When a breaker opens, its turning crossbar must push the trip plunger back home. We need the piece between them; the crossbar swings up to 2° beyond the point where the plunger is seated.

It mounts on the flat outer wall of a moulded carrier, 45 mm wide and 19.5 mm long, with a ledge 1.2 mm high across its inner end. Take that ledge as datum. An M4 screw passes through the wall 13.8 mm from it, on the centre line.

At rest the plunger's end face, 11.8 mm across, is centred 53.4 mm from the ledge, 2.9 mm out from the wall's plane and 3 mm to one side. Its axis leans 16° from the wall's normal.

The plunger's own spring resists with 52 N; allow a peak of 70 N. The area is warm, dry and lightly greased. We need 2,000 a year.

A rigid finger would need setting and would jam as the crossbar swings on, so this is a leaf spring. It is laser-cut from 0.8 mm hard spring strip and given one bend on a generous 4 mm inside radius.

The root is 30 mm wide and lies flat on the wall, its straight end against the ledge. One 4.5 mm hole for the M4 screw is therefore enough to keep it square. Beyond the wall the blade runs 33 mm, to reach the plunger's face. It is bent 8° outward when free, and the seated plunger presses it back to the drawn 4°.

It tapers from 30 mm to 5 mm at the tip. Bending at the root is 70 N × 33 mm over a section modulus of 3.2 mm³, about 720 MPa. Because the width falls with the moment, much of the length works nearly as hard, which gives more travel than a parallel blade. The narrow tip stays on the plunger's face in spite of the 3 mm offset.

The model, in build123d:

```python
"""Reset blade. A leaf spring that seats the plunger with 70 N and takes up the crossbar's overtravel."""

from build123d import *

CARRIER_TOP = 19.5
CARRIER_SCREW = 13.8


def turned(point, angle):
    return Vector(point).rotate(Axis.Z, angle)


BLADE_W = 30
BLADE_T = 0.8
BLADE_L = 33
BLADE_BEND = 4
BLADE_TIP = 5
CUT = Mode.SUBTRACT


def outline(corners):
    """A face through corners (x, y) or (x, y, radius)."""
    with BuildSketch() as sketch:
        Polygon(*[c[:2] for c in corners], align=None)
        for x, y, r in (c for c in corners if len(c) == 3):
            fillet(sketch.vertices().sort_by_distance((x, y, 0))[0], r)
    return sketch.sketch


def bent(path, t, width, inside=1):
    """A strip bent along its middle line; the inside radius is given in thicknesses."""
    with BuildPart() as part:
        with BuildLine() as line:
            FilletPolyline(*path, radius=(inside + 0.5) * t)
        with BuildSketch(Plane(path[0], x_dir=(0, 0, 1), z_dir=Vector(path[1]) - path[0])):
            Rectangle(width, t)
        sweep(path=line.wire())
    return part.part


def blade_outline(length):
    half = [(0, BLADE_W / 2, 1), (CARRIER_TOP + 2, BLADE_W / 2, 3), (length - 3, BLADE_TIP / 2, 3), (length, BLADE_TIP / 2, 1)]
    return half + [(x, -y, r) for x, y, r in half[::-1]]


root = Vector(CARRIER_TOP, BLADE_T / 2)
with BuildPart() as part:
    add(bent([(0, root.Y), root, root + turned((BLADE_L, 0), BLADE_BEND)], BLADE_T, BLADE_W + 2, 5))
    with BuildSketch(Plane.XZ):
        add(outline(blade_outline(CARRIER_TOP + BLADE_L)))
        with Locations((CARRIER_SCREW, 0)):
            Circle(2.25, mode=CUT)
    extrude(amount=BLADE_L, both=True, mode=Mode.INTERSECT)

result = part.part
```
